An operator who drives a robot from a distance needs to look down on it from behind. This part carries a camera above the robot's stern.

Heights are above the floor:

- Hull's rear plate: 2 mm aluminium, upright, with holes for M6 bolts at 352 and 520 mm, one above the other.
- Camera bracket: a flat foot with holes for M5 bolts at 1,140 and 1,160 mm, on the side that faces forward. Camera and bracket weigh under 0.3 kg.
- Two cables, 3 and 5 mm thick, are tied along it.
- It will be grabbed or caught on things: 100 N at 1,180 mm, in any direction, without lasting harm.
- Rain and sun. It should be easy to see.

One per robot, five a year.

A square tube gives flat faces for the plate and the bracket, and only has to be sawn and drilled. I take 25 × 25 × 1.5 mm 6063-T6, 850 mm long, from 330 to 1,180 mm above the floor. That leaves about 20 mm of tube beyond the outermost holes.

The worst place is the upper M6 bolt: 100 N × 660 mm = 66 Nm. With the holes taken out, the section has about 680 mm³, so the stress is just under 100 MPa, and about 110 MPa for a diagonal pull. The alloy yields at about 170 MPa.

Bolts would crush a 1.5 mm wall. So at all four bolts the front wall is opened to 10.2 mm, for a 10 mm sleeve that stands on the rear wall's inside and takes the bolt's force. The tube is powder coated red.

The model, in OpenSCAD:

```openscad
// Mast.

$fn = 96;

TUBE = 25;
CRUSH_HOLE = 10.2;
MAST = 25;
MAST_WALL = 1.5;
MAST_ZS = [330, 1180];
MAST_BOLT_ZS = [352, 520];
YOKE_Z = MAST_ZS[1] - 30;
YOKE_SCREWS = [-10, 10];
CLEAR_M5 = 5.5;
CLEAR_M6 = 6.6;
eps = 0.01;

// Holes along +y from the mast's front face, at each height.
module bores(d, zs, depth) {
    for (z = zs)
        translate([0, -MAST / 2 - eps, z])
            rotate([-90, 0, 0])
                cylinder(d = d, h = depth + 2 * eps);
}

// Through a tube, with room in the near wall for the crush sleeve.
module bolt_holes(d, zs) {
    bores(d, zs, TUBE);
    bores(CRUSH_HOLE, zs, TUBE / 2);
}

module rounded_square(side, r) {
    offset(r = r)
        square(side - 2 * r, center = true);
}

module box_section(side, wall) {
    difference() {
        rounded_square(side, wall + 1);
        rounded_square(side - 2 * wall, 1);
    }
}

module mast() {
    difference() {
        translate([0, 0, MAST_ZS[0]])
            linear_extrude(height = MAST_ZS[1] - MAST_ZS[0])
                box_section(MAST, MAST_WALL);
        bolt_holes(CLEAR_M6, MAST_BOLT_ZS);
        bolt_holes(CLEAR_M5, [for (z = YOKE_SCREWS) YOKE_Z + z]);
    }
}

mast();
```
